This shaft carries the magnet ring of a robot's traction motor and passes 20 N m at peak to a reducer, in both directions, inside a sealed casing; 60 are needed a year. Along the axis from the robot's mid-plane it takes an encoder ring of 10 mm bore from 16 to 23, a brake disc from 34 to 48, 25 mm bore bearings 12 wide from 53 and from 110, a glued magnet ring of 60 mm bore from 72 to 102, and the reducer's input from 128 to 149. Disc and input have 20 mm bores with one flat 8 mm from the axis, the brake holds 16 N m, and the magnets run 0.7 mm inside the stator.

Torsion is small: even an 18 mm round, which fits inside the flatted section, would see only 17 MPa at 20 N m. The flats decide the material. The brake's 16 N m bears on 13.8 mm of flat, 6 mm to each side of its middle, so the pressure at its edge is about 16,000 / (13.8 x 6² / 3) = 97 MPa, reversing. 42CrMo4 stands that without being beaten out.

I turn it in one piece, with the 60 mm magnet seat as part of the shaft. A separate hub would add its own runout to a 0.7 mm gap. A 66 mm collar, 3 mm wide, sets the magnet ring's place while the glue cures. Shoulders of 30 mm at 65 and 110 locate the two bearings' inner rings. Outside them the shaft drops to 19.96 mm, so the bearings slide over both ends freely before they reach their seats. The two flats are milled on the same side.

CAD program (CadQuery, mm):

```python
"""Rotor shaft."""

import cadquery as cq

LEAD = 0.5
DRUM_END = 130
SHIELD_AT = 50
SHIELD_T = 15
ROTOR_AT = 72
BRAKE_AT = 24
ENCODER_AT = 14
MOTOR_BEARING_AT = 110


def steps(sizes, z0, lead=LEAD):
    """The section of a stepped shaft: each diameter, with the place where it ends."""
    diameters = [d for d, _ in sizes]
    points = [(0, z0)]
    for before, (d, end), after in zip([0] + diameters, sizes, diameters[1:] + [0]):
        r, start = d / 2, points[-1][1]
        points += [(r - lead, start), (r, start + lead)] if d > before else [(r, start)]
        points += [(r, end - lead), (r - lead, end)] if d > after else [(r, end)]
    return points + [(0, sizes[-1][1])]


def block(x0, x1, y0, y1, z0, z1):
    return cq.Workplane("XY").box(x1 - x0, y1 - y0, z1 - z0, centered=False).translate((x0, y0, z0))


SHIELD_END = SHIELD_AT + SHIELD_T

profile = steps([(10, BRAKE_AT), (19.96, SHIELD_AT), (25, SHIELD_END), (30, ROTOR_AT), (60, ROTOR_AT + 30), (66, ROTOR_AT + 33), (30, MOTOR_BEARING_AT), (25, MOTOR_BEARING_AT + 14), (19.96, 148)], ENCODER_AT + 2)

result = (
    cq.Workplane("XZ")
    .polyline(profile)
    .close()
    .revolve(360, (0, 0, 0), (0, 1, 0))
    .cut(block(8, 12, -12, 12, BRAKE_AT, SHIELD_AT - 2))
    .cut(block(8, 12, -12, 12, DRUM_END - 3, 148))
)
```
